A one-metre catamaran flies on two hydrofoils. This is the starboard one, held at its inner end in a pivoting carrier.

Measured from the carrier's pivot, outboard and down:

- The carrier's socket takes an aerofoil of 32 mm chord, 4.8 mm thick, with 3% camber. It starts 2 mm outboard and 140 mm down, falls outboard at 48° and is 42 mm long. Its thickest line lies 4.8 mm ahead of the carrier's centre line.
- Two M3 screws cross the foil's thickest line, 11 and 28 mm from its inner end.
- In flight the water surface is 234 mm down. Lift must fall by itself when the boat rises, and the tip must stay above the surface.
- It gives 15 N at 2.6 m/s. For a moment it may carry 25 N, acting 154 mm outboard.
- Reach no more than 410 mm outboard.
- Fresh water, knocks against a tank wall. One a year.

For lift to fall as the boat rises, the foil must leave the water bit by bit. So it runs down at 48°, turns on a 65 mm radius and climbs at 52° to a tip about 33 mm above the surface. Some 220 mm of span is then wet, seen from above. At 2.6 m/s, 15 N needs a lift coefficient of 0.63.

Where it leaves the socket, 25 N bends it by 3.1 N·m. On about 62 mm³ that is 50 MPa, too much for printed nylon but a fifth of the yield of 6061-T6. Lift spread evenly over the wet span would act further out, at 198 mm: that makes 4.2 N·m and 68 MPa, still about a quarter of the yield. I mill it from 38 mm plate, with the 32 mm chord across the plate's thickness, so the bend is cut and not formed.

The load fades outboard, so the section thins from 15% of the chord to 11% at the bend. The last 55 mm of leading edge sweeps back to a 12 mm tip. The trailing edge is blunt.

CAD program (FreeCAD, mm):

```python
"""Starboard foil."""

import math
import FreeCAD as App
import Part
from FreeCAD import Vector

FOIL_SECTION = (32, 0.15, 0.03)
FOIL_ROOT, OUTER_SECTION = 48, (FOIL_SECTION[0], 0.11, FOIL_SECTION[2])  # the shaft thins from just outside the socket to the bend
FOIL_FALL, FOIL_RISE, FOIL_BEND, FOIL_SHAFT, FOIL_TIP = 48, 52, 65, 227, 132
TIP_TAPER, TIP_CHORD = 55, 12
FAIRING_AT = (14, -153)
TANG = 18
TANG_HOLES = (-7, 10)
M3_CLEAR = 3.2
Y = Vector(0, 1, 0)


def polar(radius, degrees):
    return radius * math.cos(math.radians(degrees)), radius * math.sin(math.radians(degrees))


def aerofoil(chord, thickness, camber):
    """NACA four-digit points (thickness, chordwise) with a blunt trailing edge; the origin lies at the thickest place."""
    stations = [(1 - math.cos(math.pi * k / 14)) / 2 for k in range(15)]
    half = lambda u: 5 * thickness * chord * (0.2969 * u ** 0.5 - 0.126 * u - 0.3516 * u ** 2 + 0.2843 * u ** 3 - 0.1015 * u ** 4) + 0.35 * u ** 2
    point = lambda u, s: (4 * camber * chord * (u * (1 - u) - 0.21) + s * half(u), (u - 0.3) * chord)
    return [point(u, 1) for u in stations[::-1]] + [point(u, -1) for u in stations[1:]]


FOIL_WAY, FOIL_UP = Vector(polar(1, -FOIL_FALL)[0], 0, polar(1, -FOIL_FALL)[1]), Vector(polar(1, 90 - FOIL_FALL)[0], 0, polar(1, 90 - FOIL_FALL)[1])
TIP_WAY = Vector(polar(1, FOIL_RISE)[0], 0, polar(1, FOIL_RISE)[1])
FOIL_NOSE = 0.15 * FOIL_SECTION[0]  # the thickest place lies this far ahead of the carrier's centre line


def on_foil(along, up=0.0, aft=-FOIL_NOSE):
    return Vector(FAIRING_AT[0], aft, FAIRING_AT[1]) + FOIL_WAY * along + FOIL_UP * up


def aerofoil_skin(section, along):
    """The open spline around a section of the shaft, from trailing edge to trailing edge."""
    skin = Part.BSplineCurve()
    skin.interpolate([on_foil(along, up, aft - FOIL_NOSE) for up, aft in aerofoil(*section)])
    return skin.toShape()


def aerofoil_face(skin):
    return Part.Face(Part.Wire([skin, Part.makeLine(skin.Vertexes[-1].Point, skin.Vertexes[0].Point)]))


def foil_path():
    knee = on_foil(FOIL_SHAFT - TANG)
    heel = knee + FOIL_UP * FOIL_BEND + TIP_WAY.cross(Y) * -FOIL_BEND
    return on_foil(-TANG), knee, heel, heel + TIP_WAY * FOIL_TIP


def tip_cut():
    """The swept leading edge of the tip: (along the tip from its end, chordwise)."""
    chord = FOIL_SECTION[0]
    return (-TIP_TAPER, -0.3 * chord - 0.5), (-TIP_TAPER / 3, -0.3 * chord + 10), (0.5, 0.7 * chord - TIP_CHORD + 0.5)


def make_tip_cutter():
    end, normal = foil_path()[-1], TIP_WAY.cross(Y)
    place = lambda p: end + TIP_WAY * p[0] + Y * p[1] - normal * 5
    start, middle, stop = [place(p) for p in tip_cut()]
    sweep_back = Part.Arc(start, middle, stop).toShape()
    outline = Part.makePolygon([stop, place((0.5, -FOIL_SECTION[0])), place((-TIP_TAPER, -FOIL_SECTION[0])), start])
    return Part.Face(Part.Wire([sweep_back] + outline.Edges)).extrude(normal * 10)


def make_port_foil():
    knee = foil_path()[1]
    bend, turn = knee + FOIL_UP * FOIL_BEND, FOIL_FALL + FOIL_RISE
    thick, thin = aerofoil_skin(FOIL_SECTION, FOIL_ROOT - TANG), aerofoil_skin(OUTER_SECTION, FOIL_SHAFT - TANG)
    root = aerofoil_skin(FOIL_SECTION, -TANG)
    heel = thin.rotated(bend, -Y, turn)
    tip = heel.translated(TIP_WAY * FOIL_TIP)
    faces = [
        aerofoil_face(root),
        root.extrude(FOIL_WAY * FOIL_ROOT),
        Part.makeRuledSurface(thick, thin),
        thin.revolve(bend, -Y, turn),
        heel.extrude(TIP_WAY * FOIL_TIP),
        aerofoil_face(tip),
    ]
    # the blunt trailing edge is one flat face from root to tip
    trailing = 0.7 * FOIL_SECTION[0] - FOIL_NOSE
    rim = [e for f in faces for e in f.Edges if e.CenterOfMass.y > trailing - 0.01]
    faces.append(Part.Face(Part.Wire(Part.sortEdges(rim)[0])))
    foil = Part.makeSolid(Part.Shell(faces))

    holes = [Part.makeCylinder(M3_CLEAR / 2, 10, on_foil(along, -5), FOIL_UP) for along in TANG_HOLES]
    for cutter in [make_tip_cutter()] + holes:
        foil = foil.cut(cutter)
    return foil


part = make_port_foil()

result = part.mirror(Vector(0, 0, 0), Vector(1, 0, 0))
Part.show(result)
```
